- Rear wall of the connector box on a robot's base; every cable from the cabinet plugs in here.
- Datum: centre of the box's face, 166 x 130 mm with 9 mm corners; y across, z up. Four M5 screws pass through the box at ±75, ±57.
- Outside: power socket at 46, 0 (body 34 x 84, four M4 at ±16, ±51.5 from its centre); signal socket at 2, −38 (body 20, four M3 on a 28 circle); M12 air union at −30, −38; battery box at −32, 18 (two M4 at ±38, lead bush 7.6).
- Inside: circuit board at −26, 12, on M3 standoffs at ±41, ±28.
- Plugs are pushed in by hand, with up to 200 N.
- Oil mist.
- 3,000 a year.

Five units share one small plate, fitted from both sides, and it is unplugged and handled as one piece. Loose nuts behind every screw would be a nuisance, so the sheet is thick enough to tap: 4 mm gives over five turns of M4 and eight of M3.

DC01 steel at that thickness also stands a 200 N push without a frame. It is laser-cut with all its openings, tapped, and zinc-plated against the damp.

The outline is 166 x 130 mm, flush with the box's face all round. The power socket gets a 36 x 86 mm window, 1 mm clear of its body on each side. Round holes of 20.4, 12.4 and 8 mm take signal socket, air union and battery lead. Four 5.5 mm holes pass the M5 screws.

The model, in CadQuery:

```python
"""Connector panel, drawn where it sits on the robot's base: the centre of the box's face is at x = -192, y = 0, z = 138, and the outside looks toward -x."""

import cadquery as cq

CLEAR = {3: 3.4, 4: 4.5, 5: 5.5, 6: 6.6, 8: 9, 10: 11, 12: 13.5, 16: 18}


def grid(first, second, about=(0, 0)):
    return [(about[0] + a, about[1] + b) for a in first for b in second]


BASE_REAR = -136
BOX_CENTRE, BOX_WIDTH, BOX_HEIGHT, BOX_RADIUS, BOX_DEPTH = (0, 138), 168, 132, 10, 56
BOX_SCREWS = grid((-75, 75), (81, 195))
PANEL_FACE = BASE_REAR - BOX_DEPTH
PANEL_T = 4
PANEL_OUT = PANEL_FACE - PANEL_T
PANEL_INSET = 1
POWER_AT, SIGNAL_AT, AIR_AT, BATTERY_AT, BOARD_AT = (46, 138), (2, 100), (-30, 100), (-32, 156), (-26, 150)
POWER_SCREWS = grid((-16, 16), (-51.5, 51.5), POWER_AT)
BATTERY_SCREWS = grid((-38, 38), (0,), BATTERY_AT)
BOARD_HOLES = grid((-41, 41), (-28, 28), BOARD_AT)

# Local x runs along y, local y along z
OUTSIDE = cq.Plane(origin=(PANEL_OUT, 0, 0), xDir=(0, 1, 0), normal=(1, 0, 0))


def holes(spots, d):
    return cq.Workplane(OUTSIDE).pushPoints(spots).circle(d / 2).extrude(PANEL_T)


panel = (
    cq.Workplane(OUTSIDE)
    .center(*BOX_CENTRE)
    .rect(BOX_WIDTH - 2 * PANEL_INSET, BOX_HEIGHT - 2 * PANEL_INSET)
    .extrude(PANEL_T)
    .edges("|X")
    .fillet(BOX_RADIUS - PANEL_INSET)
)

power_window = (
    cq.Workplane(OUTSIDE)
    .center(*POWER_AT)
    .rect(36, 86)
    .extrude(PANEL_T)
    .edges("|X")
    .fillet(2)
)

signal_screws = (
    cq.Workplane(OUTSIDE)
    .center(*SIGNAL_AT)
    .polarArray(14, 45, 360, 4)
    .circle(3 / 2)
    .extrude(PANEL_T)
)

result = (
    panel
    .cut(holes(BOX_SCREWS, CLEAR[5]))
    .cut(holes([SIGNAL_AT], 20.4))
    .cut(holes([AIR_AT], 12.4))
    .cut(holes([BATTERY_AT], 8))
    .cut(holes(POWER_SCREWS + BATTERY_SCREWS, 4))
    .cut(signal_screws)
    .cut(holes(BOARD_HOLES, 3))
    .cut(power_window)
)
```
